An energy chain hangs behind a square mast, and its fixed end needs a seat there. The end bracket is 80 mm wide and 60 mm high, with two M6 screws 50 mm apart on a level line, 30 and 80 mm behind the mast's rear face. Its seating plane is upright, square to that rear face, and 28 mm in from the mast's left side; the bracket lies on the side toward the mast's middle. The mast's corner is rounded over the first 18 mm from that side. Chain, hose and cables pull down with about 100 N, and the whole mast travels and brakes at 1.25 m/s². Sixty a year.

Between the rounded corner at 18 mm and the bracket's plane at 28 mm there is room for exactly 10 mm of flat metal, so the lug is a piece of 60 × 10 flat bar standing on edge. It is 95 mm long, which backs the bracket to its far edge, and 60 mm high like the bracket.

The load is slight: 100 N at 55 mm is 5.5 N m, or about 1 MPa at the root. The thickness also gives the two M6 threads 10 mm of length, so no nuts are needed behind.

S235 is enough and welds readily to the mast. The bar is sawn, drilled, tapped and painted.

The model, in build123d:

```python
"""Loop lug, drawn lying flat.

x runs back from the mast's rear face, y is up, from the middle of the lug's height, and the bracket sits on the face z = 10.
"""

from build123d import *

X, Y, Z = Vector(1, 0, 0), Vector(0, 1, 0), Vector(0, 0, 1)
SIDES = (-1, 1)
DOWN = (Align.CENTER, Align.CENTER, Align.MAX)
CARRIER_HOLES = 50
MAST = (250, 250, 9)
MAST_Y = 4610
LOOP_Y = 4790
LOOP_LUG = (95, 60, 10)


def at(x=0, y=0, z=0, up=Z, across=None):
    """A place whose z is `up` and whose x is `across`."""
    return Plane((x, y, z), x_dir=(Y if abs(up.X) == 1 else X) if across is None else across, z_dir=up).location


def pair(dx, x=0, y=0):
    return [(x + s * dx / 2, y) for s in SIDES]


def on(z, points):
    return [at(x, y, z) for x, y in points]


def slab(x0, x1, y0, y1, z0, z1, mode=Mode.ADD):
    with Locations(((x0 + x1) / 2, (y0 + y1) / 2, (z0 + z1) / 2)):
        Box(abs(x1 - x0), abs(y1 - y0), abs(z1 - z0), mode=mode)


def holes(d, depth, places):
    with Locations(*places):
        Cylinder(d / 2, depth, align=DOWN, mode=Mode.SUBTRACT)


reach, h, t = LOOP_LUG
with BuildPart() as lug:
    slab(0, reach, -h / 2, h / 2, 0, t)
    holes(6, t, on(t, pair(CARRIER_HOLES, LOOP_Y - MAST_Y - MAST[1] / 2)))

result = lug.part
```
